Please design the bearing for the cross shaft that drives a hoist trolley's wheels. One sits in each of the trolley's two side plates.

Datum is the plate's inner face. The plate is 10 mm thick with a reamed 23 mm hole. The shaft's journal is 16.97 mm. A steel pinion on the shaft ends 3 mm inside the plate; the bearing must keep it from wandering, with 0.2 mm play. On the outside, a gearmotor's flange may lie flat on the plate.

The pinion pushes with up to 390 N. The shaft turns at 175 rpm in short runs, greased at assembly, in a damp and gritty hall. 24 a year.

At 390 N on a 17 mm journal about 12 mm long, the pressure is 1.9 MPa, and the surface runs at 0.16 m/s. Greased phosphor bronze handles that in a fraction of the room that a ball bearing would take.

The bush has a collar, 30 mm in diameter and 2.8 mm thick, which lies on the plate's inner face. It leaves the pinion its 0.2 mm and gives it a bronze face to run against, so no separate washer is needed.

The shank is 23.05 mm in diameter for a press fit in the 23 mm hole. It is 9.5 mm long and ends 0.5 mm short of the plate's outer face, so the gearmotor seats flat. The steel plate gives way by about a fifth of the 0.05 mm press, so pressing in closes the bore by about 0.04 mm. It is turned to 17.09 mm and ends near 17.05, with about 0.08 mm clearance on the journal: an easy running fit, which suits a slow, greased shaft. It is turned complete from bar.

The model, in CadQuery:

```python
"""Travel bush."""

import cadquery as cq

PRESS = 0.05
CLOSE_IN = 0.06  # allowed for in the bore, which closes by about 0.04
BEAM_W = 220
SIDE_Y, SIDE_T = 130, 10
TREAD_W = 33
RIM_W = 14
GUIDE_RIM = (100, 2)
GAUGE_PLAY = 3
WHEEL_Y = BEAM_W / 2 + GAUGE_PLAY - TREAD_W
WHEEL_W = TREAD_W + RIM_W
TEETH_W = RIM_W - GUIDE_RIM[1]
PINION_Y, JOURNAL = WHEEL_Y + WHEEL_W - TEETH_W, 17
TRAVEL_BUSH_SEAT, TRAVEL_BUSH_RIM = 23, SIDE_Y - PINION_Y - TEETH_W - 0.2
TRAVEL_BUSH_RIM_D = 30
TRAVEL_BUSH_BORE = JOURNAL + 0.03 + CLOSE_IN
CHAMFER = 0.3

seat = cq.Workplane("XY").circle((TRAVEL_BUSH_SEAT + PRESS) / 2).extrude(SIDE_T - 0.5)

result = (
    cq.Workplane("XY")
    .circle(TRAVEL_BUSH_RIM_D / 2)
    .extrude(-TRAVEL_BUSH_RIM)
    .faces(">Z")
    .edges()
    .chamfer(CHAMFER)
    .union(seat)
    .faces(">Z")
    .workplane()
    .hole(TRAVEL_BUSH_BORE)
    .faces("<Z or >Z")
    .edges()
    .chamfer(CHAMFER)
)
```
